Please design the load floor for our pallet trailer. It carries one Euro pallet, 800 x 1200 mm, with 300 kg; count on 2 g over potholes, so 5.9 kN.

Datum: the middle of the bulkhead's rear face, y rearward. The walls stand at x ±420 and the bay is open at y 1290. Five cross beams of aluminium tube lie level under you, centred at y 15, 297.5, 580, 927.5 and 1275; their tops are 2 mm thick or more. Two lashing eyes rise from the frame at x ±367.5, y 42.5. Their rings are 45 across and turn as they are screwed in. Under hard braking the bulkhead pushes rearward with about 1.3 kN, and the floor should take that. Pallets get slid in, often wet. Thirty a year.

The sheet spans up to 348 mm between beams. Waterproof plywood, 9 mm thick, does that: with 5.9 kN on the pallet's three runners, together 345 mm wide, it sees about 16 MPa in bending. It is routed in one piece, painted, and easily replaced when worn.

It is 834 wide, 3 mm clear of each wall, and runs the full 1290. The front edge butts against the bulkhead over some 670 mm, so 1.3 kN of braking is only 0.2 MPa on the edge.

Both front corners are cut back to 27 mm from the lashing eyes' axes. The rings swing a radius of 22.5, so the eyes can be screwed in and out with the floor down.

Fifteen screws, three to a beam, hold it. Their heads sit in pockets 10 wide and 4 deep, flush with the surface, so a pallet slides over them.

CAD program (build123d, mm):

```python
"""Floor."""

from functools import cache
from build123d import *

HALF = 500
WALL = 80
BAY = HALF - WALL
REAR = 1700
NOTCH_FRONT = 410
BEAM = 30
FLOOR = 9
AXLE_BEAM_Y = 990
FRONT_BEAM_Y, REAR_BEAM_Y = NOTCH_FRONT + BEAM / 2, REAR - BEAM / 2
BEAM_YS = [FRONT_BEAM_Y, (FRONT_BEAM_Y + AXLE_BEAM_Y) / 2, AXLE_BEAM_Y, (AXLE_BEAM_Y + REAR_BEAM_Y) / 2, REAR_BEAM_Y]
LASHING_BLOCK, EYE_ROOM = (45, 25, 45), 27  # the eyes stand ahead of the pallet
FRONT_LASHING = (BAY - BEAM - LASHING_BLOCK[0] / 2, NOTCH_FRONT + BEAM + LASHING_BLOCK[1] / 2)
FLOOR_SCREW_XS = (-300, 0, 300)
FLOOR_HOLE = 5.5
FLOOR_SINK = (10, 4)
MAX_Z = (Align.CENTER, Align.CENTER, Align.MAX)


def holes(plane, points, d, depth=None):
    """Holes in the piece being built, at points of a plane: right through, or to a depth behind the plane."""
    with Locations(*[plane.location * Pos(*p) for p in points]):
        Cylinder(d / 2, depth or 2 * REAR + 100, align=MAX_Z if depth else Align.CENTER, mode=Mode.SUBTRACT)


def rounded(points, radius):
    """A polygon with round corners; a third number in a point is that corner's own radius."""
    face = Face(Wire.make_polygon([p[:2] for p in points]))
    for p in points:
        if r := p[2] if len(p) > 2 else radius:
            face = face.fillet_2d(r, [face.vertices().sort_by_distance(p[:2])[0]])
    return face if face.normal_at().Z > 0 else -face


@cache
def make_floor():
    """The bulkhead's rear face lies at y = 410 here, and the floor's underside at z = 0. It butts against the bulkhead, and takes the front wheels' braking force from it. Its front corners are cut back round the lashing eyes."""
    screws, x, y = [(x, y) for x in FLOOR_SCREW_XS for y in BEAM_YS], FRONT_LASHING[0] - EYE_ROOM, FRONT_LASHING[1] + EYE_ROOM
    half = [(x, NOTCH_FRONT), (x, y), (BAY - 3, y), (BAY - 3, REAR)]
    outline = rounded(half + [(-u, v) for u, v in half[::-1]], 6)
    with BuildPart() as floor:
        extrude(outline, FLOOR)
        holes(Plane.XY, screws, FLOOR_HOLE)
        holes(Plane.XY.offset(FLOOR), screws, *FLOOR_SINK)
    return floor.part


result = make_floor()
```
